- Lifts a full dirt basket out of a pool robot with one hand: 50 N.
- Datum: the pivot axis, along x; y to the rear, z up.
- The basket's side walls have their inner faces at x ±110.7. Headed 3 mm pins come through them from outside and end at x ±101.5.
- Folds flat to the rear: the basket's wall stands at y 47, rests lie at z −4.5 (y 30…40), and a lid shuts at z 7.5.
- Swings up 90°. Upright, its legs meet stops at y −4.55.
- Wet hands, pool water, sun while it dries.
- 60,000 a year.

Folded, the handle has only 12 mm of height and 47 of length, so it is a flat bail, 9 mm thick and 45 long. Its legs lie 0.5 mm from the walls.

The crossbar spans 220 mm. A plain bar of 9 × 3.4 mm would see well over 100 MPa at 50 N, and PP yields near 30. A web 2.4 mm thick therefore runs along it toward the pivot and makes a T-section 15 mm deep. With a hand 80 mm wide and the ends taken as hinged, that gives about 19 MPa. The web is also where the fingers pull.

The legs are 3.2 mm wide and carry only 25 N each. They end in round hubs, 9 mm long, bored 2.9 so that the pins press in.

The piece is parted in its middle plane; two slides carry the pins for the holes.

CAD program (build123d, mm):

```python
"""Basket handle. A bail that lies folded toward +y; its pivot is the x axis."""

from math import radians, tan
from build123d import *

DRAFT = 0.7  # degrees, on walls along a mould's pull
PIN_D = 3
BASKET_HALF = 115
BASKET_WALL = 2.4


def wire(*runs):
    """A closed outline. A pair of numbers is a corner; a list of three is an arc, a longer list a spline."""
    runs = [[Vector(p) for p in r] if isinstance(r, list) else [Vector(r)] for r in runs]
    edges = []
    for run, following in zip(runs, runs[1:] + runs[:1]):
        if len(run) > 1:
            edges.append(Edge.make_three_point_arc(*run) if len(run) == 3 else Edge.make_spline(run))
        if (run[-1] - following[0]).length > 1e-6:
            edges.append(Edge.make_line(run[-1], following[0]))
    return Wire(edges)


def prism(outline, z0, z1, on=Plane.XY):
    """The outline pushed from z0 to z1, without draft."""
    return Solid.extrude(on.offset(z0) * Face(outline), on.z_dir * (z1 - z0))


def drafted(corners, z0, z1, r=0, on=Plane.XY, draft=DRAFT):
    """A polygon with corner radius r at z0, narrowing toward z1."""
    way = 1 if z1 > z0 else -1
    face = Face(wire(*[(x, y * way) for x, y in corners]))
    face = face if face.normal_at().Z > 0 else Face(wire(*[(x, y * way) for x, y in corners[::-1]]))
    face = face.fillet_2d(r, face.vertices()) if r else face
    return Solid.extrude_taper(face, (0, 0, abs(z1 - z0)), draft).moved(on.location * Pos(0, 0, z0) * Rot(90 - 90 * way, 0, 0))


def box(x0, x1, y0, y1, z0, z1, on=Plane.XY):
    return prism(wire((x0, y0), (x1, y0), (x1, y1), (x0, y1)), z0, z1, on)


def peg(d, z0, z1, at=(0, 0), on=Plane.XY, draft=DRAFT):
    """A round post or core pin, d across at z0, narrowing toward z1."""
    root, high = Plane(on.from_local_coords((*at, z0)), x_dir=on.x_dir, z_dir=on.z_dir * (z1 - z0)), abs(z1 - z0)
    return Solid.make_cone(d / 2, d / 2 - high * tan(radians(draft)), high, root) if draft else Solid.make_cylinder(d / 2, high, root)


def rod(d, z0, z1, at=(0, 0), on=Plane.XY):
    return peg(d, z0, z1, at, on, 0)


def both(*shapes):
    """The shapes, and their mirror images on the other side."""
    return [*shapes, *(s.mirror(Plane.YZ) for s in shapes)]


half, reach = BASKET_HALF - BASKET_WALL - 2.4, 45
with BuildPart() as bail:
    for top in (4.5, -4.5):
        add(drafted([(-half, 0), (3.2 - half, 0), (3.2 - half, reach - 8), (8 - half, reach - 3.4), (half - 8, reach - 3.4), (half - 3.2, reach - 8), (half - 3.2, 0), (half, 0), (half, reach - 6), (half - 6, reach), (6 - half, reach), (-half, reach - 6)], 0, top))
    add(box(2 - half, half - 2, reach - 15, reach - 5.5, -1.2, 1.2) + box(6 - half, half - 6, reach - 6, reach - 1, -1.2, 1.2))  # finger rib
    add(both(rod(8.8, half - 9.2, half, on=Plane.YZ)))
    add(both(rod(PIN_D - 0.1, half - 14, half + 1, on=Plane.YZ)), mode=Mode.SUBTRACT)

result = bail.part
```
